- Lifts one corner of a four-rotor aircraft; turns clockwise seen from above.
- 10-inch class. The next rotor's axis is 277 mm away, with a propeller of the same size.
- Thrust: 40 N for 10 s at 16,000 rpm, from no more than 0.69 N m.
- Seat: a flat, serrated face 17 mm across on the motor bell. The bell's rim, 37 mm across, lies 1.5 mm lower.
- Shaft: 5 mm thick, ending 17.5 mm above the seat. An M5 flanged locknut, 7.1 mm high, clamps the hub.
- Users change it in the field and buy spares.
- 4,000 a year, plus spares.

Three twisted blades and a hub in one piece, 4,000 times a year, call for injection moulding, in nylon with 30 % glass for stiffness.

The diameter is 254 mm, so neighbouring tips stay 23 mm apart; they move at 213 m/s at 16,000 rpm. The pitch is 127 mm from a radius of 43 mm outward. Further in, the blade angle stays at 25°. At full pitch the 17 mm chord at a radius of 28 mm would rise 12 mm instead of 8. The blades thin from about 4 mm at the hub to 1.1 mm at the tip, with edges of 0.7 mm, about as thin as the melt fills.

The hub is 18 mm across and 8 mm high, which leaves 2.4 mm of shaft above the nut. Six pockets, 6 mm deep, break up its thick ring, so it cools evenly. The melt enters at the centre, and reaming the bore to 5.1 mm removes the gate. Between the blades the hub's side widens downward by 1°, so that the upper mould half comes free. Under each blade the lower half forms it, and there the same taper would catch by about 0.1 mm. So those three patches taper 1° the other way, narrowing toward the seat, and run about 0.2 mm past the blade's edges. Thrust and blade strength need a spin test.

Without a mark, the part is easily taken for the anticlockwise propeller. On the wrong motor it pushes down and tips the aircraft over at take-off. So each blade has "10 x 5 CW" on its upper face near the hub, in letters 4 mm high and raised 0.2 mm. Three equal marks keep the balance.

The model, in build123d:

```python
"""Propeller CW."""

import functools
import math
from build123d import *

PROP_D, PROP_PITCH, BLADES, ROOT_ANGLE = 254, 127, 3, 25
HUB_D = 18
HUB_H = 8
HUB_BORE = 5.1
POCKETS, POCKET_D, POCKET_PCD, POCKET_DEPTH, HUB_DRAFT = 6, 2.8, 11, 6, 1
EDGE_LAND, CAMBER = 0.7, 0.035  # edges as thin as the melt fills
BLADE_ROWS = [  # radius, leading edge, trailing edge, height of the chord's middle, thickness
    (6, 5.2, -5.2, 3.9, 4.4), (17, 7.0, -6.7, 4.8, 3.5), (28, 8.3, -8.7, 5.5, 2.8), (39, 9.0, -9.7, 6.0, 2.4),
    (50, 9.4, -9.3, 6.2, 2.2), (61, 9.5, -8.4, 6.2, 2.0), (72, 9.3, -7.5, 6.1, 1.8), (83, 8.8, -6.7, 6.0, 1.6),
    (94, 7.9, -5.9, 5.8, 1.5), (105, 6.6, -5.1, 5.6, 1.4), (116, 4.9, -4.4, 5.4, 1.2), (127, 2.8, -3.7, 5.2, 1.1)]
TIP_ROUND = (6, 9)
PATCH_OVER = 0.4  # beyond the first row's edges; takes a patch about 0.2 past the blade's edges at the hub's side
MARK_STROKE, MARK_RISE = 0.6, 0.2
MARK = [  # strokes of "10 x 5 CW" through (radius, distance from the blade's middle), in mirror writing, as the part is mirrored at the end
    [(17.4, -1.7), (17.4, 1.7)],
    [(19, -1.7), (21, -1.7), (21, 1.7), (19, 1.7), (19, -1.7)],
    [(23.4, -0.2), (25.2, 1.6)], [(23.4, 1.6), (25.2, -0.2)],
    [(29.6, -1.7), (27.6, -1.7), (27.6, -0.2), (29.6, -0.2), (29.6, 1.7), (27.6, 1.7)],
    [(34, -1.7), (32, -1.7), (32, 1.7), (34, 1.7)],
    [(35.6, -1.6), (36.4, 1.6), (37.2, -0.6), (38, 1.6), (38.8, -1.6)]]
BOTTOM = (Align.CENTER, Align.CENTER, Align.MIN)


def camber_line(row):
    """From the leading to the trailing edge: points of the mean line, each with half the thickness there."""
    radius, lead, trail, height, thick = row
    slope = min(PROP_PITCH / (2 * math.pi * radius), math.tan(math.radians(ROOT_ANGLE)))
    width = lead - trail
    return [(Vector(radius, lead - f * width, height + (0.5 - f) * width * slope + 4 * CAMBER * width * f * (1 - f)), (EDGE_LAND + (thick - EDGE_LAND) * full) / 2)
            for f, full in ((0, 0), (0.1, 0.62), (0.25, 0.97), (0.45, 0.96), (0.7, 0.62), (1, 0))]


def blade_section(row):
    back, face = ([point + Vector(0, 0, side * half) for point, half in camber_line(row)] for side in (1, -1))
    return Wire([Edge.make_spline(back), Edge.make_line(back[-1], face[-1]), Edge.make_spline(face[::-1]), Edge.make_line(face[0], back[0])])


@functools.cache
def blade():
    length, width = TIP_ROUND
    with BuildPart() as blade:
        add(Solid.make_loft([blade_section(row) for row in BLADE_ROWS]))
        with BuildSketch(), Locations((PROP_D / 2 - length - 0.1, BLADE_ROWS[-1][2])):
            Rectangle(2 * length, 2 * width, align=(Align.MIN, Align.CENTER))
            Ellipse(length, width, mode=Mode.SUBTRACT)
        extrude(amount=2 * HUB_H, mode=Mode.SUBTRACT)
    return blade.part


def hub_patch():
    """The hub's side under one blade: the lower mould half forms it, so it narrows toward the seat."""
    radius, lead, trail, height, _ = BLADE_ROWS[0]
    lead, trail, slope = lead + PATCH_OVER, trail - PATCH_OVER, math.tan(math.radians(ROOT_ANGLE))
    with BuildPart() as patch:
        Cone(HUB_D / 2, HUB_D / 2 + HUB_H * math.tan(math.radians(HUB_DRAFT)), HUB_H, align=BOTTOM, rotation=(0, 0, 180))
        with BuildSketch(Plane.YZ.offset(radius)):
            with BuildLine():  # the sloping top lies inside the blade
                Polyline((trail, 0), (lead, 0), (lead, height + lead * slope), (trail, height + trail * slope), close=True)
            make_face()
        extrude(amount=HUB_D / 2, mode=Mode.INTERSECT)
    return patch.part


def make_propeller_ccw():
    patch = hub_patch()
    with BuildPart() as prop:
        Cone(HUB_D / 2, HUB_D / 2 - HUB_H * math.tan(math.radians(HUB_DRAFT)), HUB_H, align=BOTTOM, rotation=(0, 0, 180))
        with PolarLocations(0, BLADES):
            add(patch)
            add(blade())
        with BuildSketch(Plane.XY.offset(HUB_H)), PolarLocations(POCKET_PCD / 2, POCKETS, 180 / POCKETS):
            Circle(POCKET_D / 2)
        extrude(amount=-POCKET_DEPTH, taper=HUB_DRAFT, mode=Mode.SUBTRACT)
        Hole(HUB_BORE / 2)  # reamed, which takes out the central gate
    return prop.part


def make_mark():
    """Size and hand on one blade; the letters' tops follow its upper face."""
    with BuildPart() as mark:
        with BuildSketch():
            for stroke in MARK:
                for (x0, y0), (x1, y1) in zip(stroke, stroke[1:]):
                    with Locations(((x0 + x1) / 2, (y0 + y1) / 2)):
                        Rectangle(math.hypot(x1 - x0, y1 - y0) + MARK_STROKE, MARK_STROKE, rotation=math.degrees(math.atan2(y1 - y0, x1 - x0)))
        extrude(amount=2 * HUB_H)
        add(Pos(0, 0, MARK_RISE) * blade(), mode=Mode.INTERSECT)
    return mark.part


mark = make_mark()
with BuildPart() as prop:
    add(make_propeller_ccw())
    with PolarLocations(0, BLADES):
        add(mark)
    mirror(about=Plane.XZ, mode=Mode.REPLACE)

result = prop.part
```
